We want a grip pad for the jaw of a small robot hand. The jaw's gripping face is a blade that runs from 22 to 82 mm from its pivot and narrows evenly from 23 to 10 mm wide, with its tip corners rounded by 4. Two ramped recesses, up to 1.5 deep, cross it from 42 to 62 and from 65 to 72.5 mm. The pad is fixed on this face, centred, and must not overhang it anywhere.

It presses a thin drinks can, 53 mm across, with 17 N, about 58 mm from the pivot. Jaw and finger stand some 36° apart then, so the can slides out unless friction is above 0.32. The can must not be dented. Indoors, dry. One a hand, 1,000 a year.

Foam gives both things asked for: it should grip well above 0.32, and it spreads the load. Where a 53 mm can sinks in by 1 mm, it touches over 2 × √(2 × 26.5 × 1) = 15 mm instead of along a line. Three millimetres of thickness leave room for that.

The pad follows the blade. It is 50 long, from 29 to 79 mm from the pivot, so the can lands well inside it. It narrows from 18 to 8 wide, which keeps it more than 1 mm inside the blade's edges, as room for gluing it on slightly askew. The corners are rounded by 2, since sharp ones peel first.

A flat outline needs no mould: it is laser-cut from 3 mm sheet and glued to the lands beside the recesses.

The model, in build123d:

```python
"""Jaw pad. Its length runs along x: x = 0 is the wide end, 29 mm from the jaw's pivot. z = 0 is the glued face."""

from build123d import *

PAD_T = 3
JAW_PAD_Y, JAW_PAD_W, JAW_PAD_R = (29, 79), (18, 8), 2
X, Y, Z = Vector(1, 0, 0), Vector(0, 1, 0), Vector(0, 0, 1)


def outline(points):
    """A closed outline; a third number rounds that corner."""
    with BuildSketch() as sketch:
        Polygon(*[p[:2] for p in points], align=None)
        for u, v, radius in (p for p in points if len(p) == 3):
            fillet(sketch.vertices().sort_by_distance((u, v, 0))[0], radius)
    return sketch.sketch


def both_faces(points):
    """The upper half of an outline, and its mirror image."""
    return points + [(p[0], -p[1], *p[2:]) for p in reversed(points)]


def prism(sketch, axis, start, end, mode=Mode.ADD):
    """Extrudes a sketch along an axis. Its own axes are (y, z) along "x", (x, z) along "y", (x, y) along "z"."""
    plane, way = {"x": (Plane.YZ.offset(start), X), "y": (Plane.XZ.offset(-start), Y), "z": (Plane.XY.offset(start), Z)}[axis]
    extrude(plane * sketch, abs(end - start), dir=way if end > start else -way, mode=mode)


with BuildPart() as pad:
    prism(outline(both_faces([(0, JAW_PAD_W[0] / 2, JAW_PAD_R), (JAW_PAD_Y[1] - JAW_PAD_Y[0], JAW_PAD_W[1] / 2, JAW_PAD_R)])), "z", 0, PAD_T)

result = pad.part
```
